- Job: brings a robot arm's power and signal cables out of its round base and carries their two connectors.
- Datum: centre of the base's 34 mm cable opening, on a flat upright seat. X runs along the seat, Y up, Z outward.
- Base: four M4 threads, 11 mm deep, at X ±24, Y ±16.
- Power connector: M32x1.5 panel thread, 8 mm long, facing +X, centred at Y 0, Z 24. Its cores need a 24 mm way.
- Signal connector: M16x1.5, 8 mm long, facing +Z at X -4, Y 0.
- Inside: a 7.7 mm and a 5 mm cable trunk must bend toward their connectors.
- An M4 earth terminal is needed on the upper side, on bare metal. Its lead earths the base too, through the box.
- Room: a steel plate lies 26 mm below the datum.
- Loads: plugging by hand and the pull of two cables.
- Indoors, in metal dust. 50 a year.

Two large threads and a closed dust-tight shape suit one block of 6061, milled from four sides. The box is 72 x 44 x 46 mm, with a room of 42 x 28 mm open toward the base. The outer wall is 8 mm thick, as long as the signal connector's thread.

It reaches 30 mm to one side but 42 mm to the other. The M32 thread and its run-out end at X 29, and the screw heads' counterbores reach X 28, so the thread just clears them. With 30 mm on both sides they would cut into each other. Behind the thread, a 24 mm bore leads into the room.

The screw heads sink 15 mm. That leaves 31 mm under the head, so M4x40 screws bite 9 mm into the base. The earth hole goes through the 8 mm upper wall; its seat is kept free of paint. The box's face toward the base is kept free of paint as well, and the base's designer is asked to leave the seat bare where the box lies on it, 72 x 44 mm at most, or paint parts the base from its earth.

Two bare faces alone would let metal dust into the room. So the box goes on with a thin bead of flange sealant inside the four screws, and the metal round the screws still touches. The bead goes round both the base's 34 mm opening and the 42 x 28 mm room: close round the opening alone, it would lie in the room's mouth at both sides and seal nothing there. It has 5 mm of face above and below the opening, and 4.4 mm between the room's corners and the screw holes. It is laid anew whenever the box has been off. Thread lock on the earth screw closes its hole.

The model, in build123d:

```python
"""Connector box. Its face on z = 0 is left bare to earth the base, and is sealed with a bead inside the screws."""

from build123d import *

BOX_X, BOX_H, BOX_D, BOX_WALL, BOX_ROOM, BOX_SCREWS, BOX_SINK = (-30, 42), 44, 46, 8, (42, 28), (24, 16), 15
POWER_THREAD = 32
POWER_TAP = (10.5, 13)
POWER_BORE = 24
POWER_OUT = 24
SIGNAL_THREAD = 16
SIGNAL_X = -4
CLEARANCE = {2.5: 2.9, 3: 3.4, 4: 4.5, 5: 5.5, 6: 6.6, 8: 9, 10: 11, 12: 13.5}
PITCH = {2.5: 0.45, 3: 0.5, 4: 0.7, 5: 0.8, 6: 1, 8: 1.25, 10: 1.5, 12: 1.75, 14: 2, 16: 1.5, 20: 1.5, 25: 1.5, 32: 1.5}  # from M16 the fine threads of glands and connectors


def frame(origin, x, z):
    return Location(Plane(origin, x_dir=x, z_dir=z))


def within(outer, places):
    return [outer * p for p in places]


def rounded(w, h, r, plane=Plane.XY, at=(0, 0)):
    with BuildSketch(plane) as sketch:
        with Locations(at):
            RectangleRounded(w, h, r)
    return sketch.sketch


def drill(places, d, depth):
    with Locations(*places):
        Cylinder(d / 2, depth, align=(Align.CENTER, Align.CENTER, Align.MAX), mode=Mode.SUBTRACT)


def clear(places, d, depth):
    drill(places, CLEARANCE[d], depth)


BOX_EARTH = frame((12, BOX_H / 2, 16), (0, 0, 1), (0, 1, 0))
POWER_PORT, SIGNAL_SEAT = frame((BOX_X[1], 0, POWER_OUT), (0, 0, 1), (1, 0, 0)), Pos(SIGNAL_X, 0, BOX_D)
BOX_HOLES = [Pos(sx * BOX_SCREWS[0], sy * BOX_SCREWS[1]) for sx in (-1, 1) for sy in (-1, 1)]

left, right = BOX_X
with BuildPart() as part:
    extrude(rounded(right - left, BOX_H, 2, at=((left + right) / 2, 0)), BOX_D)
    extrude(rounded(*BOX_ROOM, 7.5), BOX_D - BOX_WALL, mode=Mode.SUBTRACT)
    clear(within(Pos(0, 0, BOX_D), BOX_HOLES), 4, BOX_D)
    drill(within(Pos(0, 0, BOX_D), BOX_HOLES), 8, BOX_SINK)
    drill([SIGNAL_SEAT], SIGNAL_THREAD, BOX_WALL)
    drill([POWER_PORT], POWER_THREAD, POWER_TAP[0])
    drill([POWER_PORT], POWER_THREAD - PITCH[POWER_THREAD], POWER_TAP[1])
    drill([POWER_PORT], POWER_BORE, right - 10)
    drill([BOX_EARTH], 4, (BOX_H - BOX_ROOM[1]) / 2)  # the earth terminal's seat is left bare

result = part.part
```
